- Locks a sliding gauge rod in its sleeve under a sheet folder's table, by pressing it up against the sleeve's roof.
- Worked by hand from below, without tools, with about 30 N. One turn must free the rod.
- Datum: the underside of the locked rod. The sleeve's lower face is 3 mm below it, with a 6.6 mm hole. An M6 nut, 5.2 mm high, is fixed under that hole, so its lower face is 8.2 mm down.
- The rod must not slip under 125 N along its length. Reckon with friction of 0.15 at its top and its underside.
- Room: the folding leaf's handle pipe swings past 85 mm below the datum. To the sides there is space for a hand.
- Used in damp containers; 600 are needed a year.

One bent rod can be both screw and handle, so there is no knob to fit or lose. It is 6 mm S235 rod, threaded M6 for 16 mm at the tip, then bent and plated with 5 µm of passivated zinc. Blackening hardly keeps rust off in a damp container, and a rusted thread may not turn with 30 N. The thread is cut to 6g, which leaves 26 µm free on its pitch diameter, and the zinc takes 4 x 5 = 20 µm of that.

The stem and the leg are each 38 mm to the knee, and the leg turns off by 40 degrees. Its end then stands 24 mm off the screw's axis. A push of 30 N gives 0.73 N m, and 0.73 / (0.2 x 0.006) is about 600 N of clamping. Friction above and below the rod holds 2 x 0.15 x 600 = 180 N, against the 125 asked.

The same push bends the thread at the nut: 30 x 59 / 10.7 = 165 MPa, which S235 bears.

The screw reaches 69 mm below the gauge rod, so the handle pipe passes with 16 mm to spare. The bend's radius is 12 mm, twice the rod's diameter.

The part in CadQuery (millimetres):

```python
"""Lock screw. A bent rod, threaded M6 at the tip, which is its origin.
The thread is cut to 6g, and the whole screw then plated with 0.005 of passivated zinc."""

from math import cos, radians, sin, tan
import cadquery as cq

LOCK_D = 6
LOCK_STEM = 38
LOCK_LEG = 38
LOCK_BEND = 40
LOCK_BEND_R = 12
ROD_LEAD = 0.6


def polar(origin, length, angle):
    """The point at that length and angle from origin, in a plane."""
    return origin[0] + length * cos(radians(angle)), origin[1] + length * sin(radians(angle))


knee = (0, -LOCK_STEM)
setback = LOCK_BEND_R * tan(radians(LOCK_BEND / 2))  # from the knee to each end of the bend
path = (
    cq.Workplane("XZ")
    .moveTo(0, 0)
    .lineTo(*polar(knee, setback, 90))
    .tangentArcPoint(polar(knee, setback, LOCK_BEND - 90), relative=False)
    .lineTo(*polar(knee, LOCK_LEG, LOCK_BEND - 90))
)
screw = (
    cq.Workplane("XY")
    .circle(LOCK_D / 2)
    .sweep(path)
    .faces("%PLANE")
    .edges()
    .chamfer(ROD_LEAD)
)

result = screw
```
